Joins a small air gripper to a robot's tool flange. Fitters swap grippers on site, so the gripper must come back to the same place each time.

Datum: tool axis, z = 0 on the flange's face, z toward the gripper.
- Flange, ISO 9409-1-40-4-M6: 50 mm outside diameter, four M6 threads on a 40 circle at 45°, 6 mm dowel at (0, 20) standing 4 mm proud.
- Gripper: foot 60 × 52 mm, flat and centred on the axis, screwed from the gripper's side with four M5 at (±24, ±16). It has a 4 mm hole at (24, 0) and a slot at (-24, 0) for location.
- A hose clip 10 wide needs an M4 thread on a flat side facing +x, at y = -35, about 32 mm from the axis.

Gripper and part weigh about 1 kg; allow 30 N in jerks, and knocks. 300 a year.

Two hole patterns must sit true to each other, and both sets of screws need room in one plate. 6061-T6 milled from plate does it; 30 N hardly loads it.

Underneath, a recess 50 mm across and 2 deep fits over the flange's rim and centres the plate, and a 6 mm hole takes its dowel. The four M6 heads are sunk: 3.5 mm of metal stays under them, and they end at z = 9.5, just below the top at 10, so the gripper's foot lies flat. The M5 threads run right through the plate. Two 4 mm dowels, pressed 5 mm deep at (±24, 0), locate the gripper in its hole and slot.

The plate is 64 wide, a little more than the 60 mm foot. It runs from y = -66 to 34 with 22 mm corners, so the side is still flat down to y = -44, where the hose clip needs it.

The part in CadQuery (millimetres):

```python
"""Adapter plate."""

import cadquery as cq

LEAD = 0.5
CLEARANCE = {3: 3.4, 4: 4.5, 5: 5.5, 6: 6.6, 8: 9, 10: 11, 16: 18}
COUNTERBORE = {3: 6.5, 4: 8, 5: 10, 6: 11, 16: 30}
SMALL_PIN = (4, 10)

TOOL_DOWEL = (0, 20)
ADAPTER, ADAPTER_OFFSET, ADAPTER_T, ADAPTER_RECESS, ADAPTER_SEAT = (64, 100), -16, 10, 2, 3.5
GRIPPER_DOWELS = [(24, 0), (-24, 0)]
ADAPTER_CLIP = (ADAPTER[0] / 2, -35, (ADAPTER_T - ADAPTER_RECESS) / 2)

plate = (
    cq.Workplane("XY", origin=(0, ADAPTER_OFFSET, -ADAPTER_RECESS))
    .rect(*ADAPTER)
    .extrude(ADAPTER_T + ADAPTER_RECESS)
    .edges("|Z")
    .fillet(22)
)

# seat
r = 50 / 2
seat = (
    cq.Workplane("XZ")
    .polyline([(0, -ADAPTER_RECESS), (r + LEAD, -ADAPTER_RECESS), (r, LEAD - ADAPTER_RECESS), (r, 0), (0, 0)])
    .close()
    .revolve(360, (0, 0), (0, 1))
)
tool_dowel = cq.Workplane("XY").center(*TOOL_DOWEL).circle(6 / 2).extrude(5)
clip_tap = cq.Workplane("YZ", origin=ADAPTER_CLIP).circle(4 / 2).extrude(-8)
plate = plate.cut(seat).cut(tool_dowel).cut(clip_tap)

# tool screws
plate = (
    plate.faces(">Z")
    .workplane(origin=(0, 0, ADAPTER_T))
    .polarArray(40 / 2, 45, 360, 4)
    .cboreHole(CLEARANCE[6], COUNTERBORE[6], ADAPTER_T - ADAPTER_SEAT)
)

# gripper screws
plate = (
    plate.faces(">Z")
    .workplane(origin=(0, 0, ADAPTER_T))
    .rarray(48, 32, 2, 2)
    .hole(5)
)

# gripper dowels, for half of the pin
plate = (
    plate.faces(">Z")
    .workplane(origin=(0, 0, ADAPTER_T))
    .pushPoints(GRIPPER_DOWELS)
    .hole(SMALL_PIN[0], SMALL_PIN[1] / 2)
)

result = plate
```
